For a small lamp housing on a robot platform we need the side walls, 50 a year, which also fix it down. The housing's folded steel hood is 167 mm wide, 230 mm deep and 190 mm high and weighs about 1.2 kg with its lamp; a wall closes each side of it. The platform has M5 threads 97 mm to either side of the housing's middle and 75 mm in front of and behind it, and the robot mounts begin 145 mm from the middle.

The wall closes the hood, and a foot folded outward from the same sheet does the fixing, so no separate bracket is needed. It is 1.5 mm DC01, like the hood it is welded to, laser-cut with one bend and powder-coated after welding.

The upright is 230 x 190 mm, to match the hood. The foot reaches 104 mm from the housing's middle, about 40 mm short of the robot mounts. Its two 5.5 mm holes lie 12 mm outside the wall, so an M5 head clears the bend and a key can come straight down.

The holes sit 75 mm either side of mid-depth. That symmetry means the same piece, turned half round, serves as the other wall.

The model, in FreeCAD:

```python
"""Light box side. The origin is under the middle of the box."""

import math
import FreeCAD as App
import Part
from FreeCAD import Vector

SHEET_T = 1.5
BOX = (170, 230, 190)
BOX_Y = 468
BOX_FOOT = 20
BOX_SCREWS = [(s * (BOX[0] / 2 + 12), BOX_Y + y) for s in (-1, 1) for y in (40, BOX[1] - 40)]
CLEAR = {2.5: 2.9, 3: 3.4, 4: 4.5, 5: 5.5, 6: 6.6, 8: 9, 10: 11}


def bore(shape, d, z0, z1, spots):
    return shape.cut([Part.makeCylinder(d / 2, z1 - z0, Vector(x, y, z0)) for x, y in spots])


def folded(x, foot, h, t, y):
    """The section of a sheet along a middle line with a square bend of one thickness' inner radius."""
    outer, inner, end = x - t / 2, x + t / 2, x + foot
    cx, cz = inner + t, 2 * t  # centre of the bend
    k = math.sqrt(0.5)

    def line(x0, z0, x1, z1):
        return Part.LineSegment(Vector(x0, y, z0), Vector(x1, y, z1)).toShape()

    def bend(r):
        return Part.Arc(Vector(cx, y, cz - r), Vector(cx - r * k, y, cz - r * k), Vector(cx - r, y, cz)).toShape()

    return Part.Face(Part.Wire([
        line(end, 0, cx, 0),
        bend(2 * t),
        line(outer, cz, outer, h),
        line(outer, h, inner, h),
        line(inner, h, inner, cz),
        bend(t),
        line(cx, t, end, t),
        line(end, t, end, 0),
    ]))


(w, d, h), t = BOX, SHEET_T
x = w / 2 - t / 2
part = folded(x, BOX_FOOT, h, t, -d / 2).extrude(Vector(0, d, 0))
part = bore(part, CLEAR[5], 0, t, [(a, b - BOX_Y - d / 2) for a, b in BOX_SCREWS[2:]])

result = part
Part.show(result)
```
